Ten plastic fins in a row swing together through 22° to turn a sheet of paper out of its path, and this shaft carries and turns them. From the middle of the row, midway between the shaft's two bushes, their hubs fill the space from −145.5 to +145.5 mm. The shaft runs in two plain bushes of 6.04 mm bore, whose inner flanges face each other at ±146 mm and whose outer ends lie at ±150 mm. On one side only, a crank of 6 mm bore sits from 167.5 to 173.5 mm. A solenoid drives it with up to 10 N at 16 mm radius, so the torque is 160 N·mm. The shaft's twist may put the fins' tips, 37 mm out, no more than 0.2 mm out of line. Three hundred a year, in dusty office air.

All ten fins must turn as one, so the whole 8 mm length gets a single milled flat, 3.2 mm from the axis. Fins with a matching D-shaped bore slide on in a row and need no screws or pins.

I start from ground 8 mm bar in 303 stainless, which needs no coating, and turn a 5.98 mm journal at each end to run in the bushes. The shoulders stand at ±145.65 mm, which leaves 0.35 mm of play at each bush. One end stops at 153.5 mm. The other runs on to 173 mm for the crank, with a 10 mm long flat for its set screw, facing the same way as the fins' flat; that sets the crank's angle to the fins.

From the crank to the farthest fin lie 25 mm of journal and 277 mm of flatted bar. Under 160 N·mm they twist some 160 × (25/127 + 277/360) / 77,000 = 0.002 rad, which moves a tip 37 mm out by 0.07 mm.

CAD program (CadQuery, mm):

```python
"""Diverter shaft."""

import cadquery as cq

SPAN = 294  # width of the paper channel between the side plates
SHAFT_D = 8
JOURNAL_D = 6
BEARING_FLANGE = 1.1
END_PLAY = 0.25
SHOULDER = SPAN / 2 - BEARING_FLANGE - END_PLAY  # against a flange on the inner face
LONG_END, SHORT_END, FLAT_L, FLAT_DEPTH = SPAN / 2 + 26, SPAN / 2 + 6.5, 10, 0.5
FLAP_FLAT = 3.2
LEAD_IN = 0.5
END_FLAT = (LONG_END - FLAT_L, LONG_END, JOURNAL_D / 2 - FLAT_DEPTH)

shoulder, near, far = SHOULDER, SHORT_END, LONG_END
journal = JOURNAL_D - 0.02
flats = [END_FLAT, (-SPAN / 2, SPAN / 2, FLAP_FLAT)]
r, j, c = SHAFT_D / 2, journal / 2, LEAD_IN

bar = (
    cq.Workplane("XZ")
    .polyline([
        (0, -near), (j - c, -near), (j, c - near), (j, -shoulder), (r - 0.3, -shoulder), (r, 0.3 - shoulder),
        (r, shoulder - 0.3), (r - 0.3, shoulder), (j, shoulder), (j, far - c), (j - c, far), (0, far),
    ])
    .close()
    .revolve(360, (0, 0), (0, 1))
)
for start, end, height in flats:
    bar = bar.cut(
        cq.Workplane("XY", origin=(height, 0, start))
        .box(r + 1 - height, 2 * r, end - start, centered=(False, True, False))
    )

result = bar
```
